A white cover closes the open back of a robot's forearm and hides the air tube. Students see it and touch it.

- The forearm is two 3 mm plates, 44.0 mm over their outer faces. Their back edges are straight over 112 mm.
- Four M3 threads, two in each plate, 80 mm apart and 4 mm below the back edge, even about the middle.
- A 6 mm air tube dips in from above near one end, runs along the middle and comes out near the other, about 98 mm away. It must slide freely, with bends of 30 mm radius.
- The cover moves with the arm, so it should be light.
- Indoors, −10 to 50 °C.
- 1,000 a year.

A thin shell in a visible colour, a thousand times a year, pays for a simple mould. I choose ABS with a skin of about 1.5 mm.

The tube needs height in the middle only, so the cover is a low roof. Its ridge stands 11 mm above the eaves, and both ends slope down over 30 mm. Two windows, 14 × 7 mm, lie 98 mm apart in these slopes. Their length lets the tube enter at a slant, and 0.5 mm a side lets it slide.

Skirts 15 mm deep reach down over the plates. They start at 44 mm inside and open by 0.5° a side, which frees them from the mould and guides the cover on. The four 3.4 mm screw holes are 8 mm below the eaves. They lie across the mould's draw, so they are drilled afterwards and the mould needs no slides.

The model, in FreeCAD:

```python
"""Forearm cover: x along the forearm, z toward the ridge.

The eaves, at z = 0, stand 4 mm above the plates' back edges.
"""

import math
import FreeCAD as App
import Part
from FreeCAD import Vector

CLEAR = {3: 3.4, 4: 4.5}
PLATE_T = 3
FOREARM_IN = 19
FOREARM_OUT = FOREARM_IN + PLATE_T
FOREARM_COVER_L = 120
FOREARM_COVER_SCREWS = 80
SKIN, RIDGE, HIP, SKIRT, SKIRT_SCREW, SKIRT_RAKE = 1.5, 11, 30, 15, 8, 8
WINDOW_W, WINDOW_L, WINDOW_IN = 7, 14, 11  # for the air tube, measured from each end
EDGE_R = 2
DRAFT, SHUT_OFF = 1, 3  # degrees: skirts lean by half of DRAFT, windows widen by DRAFT, the roof's ends flare by SHUT_OFF


def prism(points, direction):
    """A closed polygon through points, extruded along direction."""
    return Part.Face(Part.makePolygon(points + points[:1])).extrude(direction)


def hipped(length, half, drop):
    """A hipped roof over skirts, with its roof lowered by drop."""
    lean, shut = math.tan(math.radians(DRAFT / 2)), math.tan(math.radians(SHUT_OFF))
    end = length / 2
    across = [(half + lean * (SKIRT - drop), -SKIRT), (half, -drop), (0, RIDGE - drop)]
    along = [(end + shut * SKIRT, -SKIRT), (end, 0), (end - HIP, RIDGE)] if not drop else [(end + HIP, -SKIRT), (end + HIP, -RIDGE - drop), (end - HIP, RIDGE - drop)]
    across += [(-y, z) for y, z in across[1::-1]]
    along += [(-x, z) for x, z in along[::-1]]
    roof = prism([Vector(-length, y, z) for y, z in across], Vector(2 * length, 0, 0))
    eaves = [e for e in roof.Edges if abs(e.CenterOfMass.z + drop) < 1e-4]
    roof = roof.makeFillet(EDGE_R - drop, eaves)
    return roof.common(prism([Vector(x, -2 * half, z) for x, z in along], Vector(0, 4 * half, 0)))


def skirt_rakes(length):
    """What is cut from both ends of the skirts."""
    points = [(length / 2 + 1, -SKIN), (length / 2 - SKIRT_RAKE, -SKIRT), (length, -SKIRT), (length, -SKIN)]
    rake = prism([Vector(x, -length, z) for x, z in points], Vector(0, 2 * length, 0))
    return [rake, rake.mirror(Vector(0, 0, 0), Vector(1, 0, 0))]


def slot(x, z, r):
    """The outline of a window at height z, with ends of radius r."""
    h = (WINDOW_L - WINDOW_W) / 2
    return Part.Wire([
        Part.LineSegment(Vector(x - h, -r, z), Vector(x + h, -r, z)).toShape(),
        Part.Arc(Vector(x + h, -r, z), Vector(x + h + r, 0, z), Vector(x + h, r, z)).toShape(),
        Part.LineSegment(Vector(x + h, r, z), Vector(x - h, r, z)).toShape(),
        Part.Arc(Vector(x - h, r, z), Vector(x - h - r, 0, z), Vector(x - h, -r, z)).toShape(),
    ])


def arm_cover_shell(length, inside):
    """The cover as moulded; inside: half the width over the plates."""
    cover = hipped(length, inside + SKIN, 0)
    cover = cover.cut(hipped(length, inside, SKIN + 0.1))
    for rake in skirt_rakes(length):
        cover = cover.cut(rake)
    r = WINDOW_W / 2
    widened = r + SKIRT * math.tan(math.radians(DRAFT))
    for s in (-1, 1):
        x = s * (length / 2 - WINDOW_IN)
        cover = cover.cut(Part.makeLoft([slot(x, RIDGE, r), slot(x, RIDGE - SKIRT, widened)], True, True))
    return cover.removeSplitter()


length = FOREARM_COVER_L
inside = FOREARM_OUT
screws = FOREARM_COVER_SCREWS

cover = arm_cover_shell(length, inside)
for s in (-1, 1):
    cover = cover.cut(Part.makeCylinder(CLEAR[3] / 2, 4 * inside, Vector(s * screws / 2, -2 * inside, -SKIRT_SCREW), Vector(0, 1, 0)))

result = cover.removeSplitter()
Part.show(result)
```
